The removable lower panels of a bottling machine are each held at the top by one screw lock, and something behind the panel must receive that lock, 48 a year. Measured inward from the closed panel's outer face and down from the underside of the frame rail above, the rail is 60 mm deep, the panel is 1.5 mm sheet with a top flange that starts 3 mm down and reaches 20 mm in, and the lock's M8 stem, 16 mm long under its head, enters 62 mm down. A person who falls against the panel pushes 500 N at the lock, and the place is wet.

The panel's flange is in the way of a straight tab, so this one goes round it: down from the rail behind the flange, then forward below it until it touches the panel's inner face. The lock therefore pulls the sheet against solid metal and cannot dent it.

The hook shape is laser-cut from 15 mm 304 plate, wide enough to drill an M8 thread through the edge. The stem engages 14.5 mm.

The upright part starts 22 mm in, 2 mm clear of the flange, and is 18 mm deep. A 500 N push bends it at the rail with 500 × 62 / (15 × 18² / 6) = 38 MPa, far below yield. The inner corner has an 8 mm radius. It is welded to the rail, so there is nothing to lose when the panel is off.

CAD program (OpenSCAD, mm):

```openscad
// Lock tab.
// It hangs under the deck rail, and reaches forward under the panel's flange to back it.
// Y runs inward from the panel's outer face, and Z up from the floor; the rail's underside is at 710.

$fn = 96;
eps = 0.01;

DECK_RAIL_H = 80;
DECK_Z = 790;
PANEL_T = 1.5;
PANEL_FOLD = 20;
LOCK_Z = 648;

PANEL_TOP = DECK_Z - DECK_RAIL_H;
TAB_T = 15;
TAB_BACK = 40;
TAB_R = 8;
TAB_HOLE = 8;  // M8, tapped through

low = LOCK_Z - 30 / 2;
high = LOCK_Z + 30 / 2;
neck = PANEL_FOLD + 2;

// Points of a quarter or other arc, from one angle to another.
function arc(centre, r, from, to, steps = $fn / 4) =
    [for (i = [0 : steps])
        let (a = from + (to - from) * i / steps)
        centre + r * [cos(a), sin(a)]];

// Side view, drawn in (y, z).
module tab_profile() {
    polygon(concat(
        [[PANEL_T, low]],
        arc([TAB_BACK - TAB_R, low + TAB_R], TAB_R, -90, 0),
        [[TAB_BACK, PANEL_TOP], [neck, PANEL_TOP]],
        arc([neck - TAB_R, high + TAB_R], TAB_R, 0, -90),
        [[PANEL_T, high]]
    ));
}

module lock_tab() {
    difference() {
        rotate([90, 0, 90])
            linear_extrude(height = TAB_T, center = true)
                tab_profile();

        translate([0, PANEL_T - eps, LOCK_Z])
            rotate([-90, 0, 0])
                cylinder(h = TAB_BACK - PANEL_T + 2 * eps, d = TAB_HOLE);
    }
}

lock_tab();
```
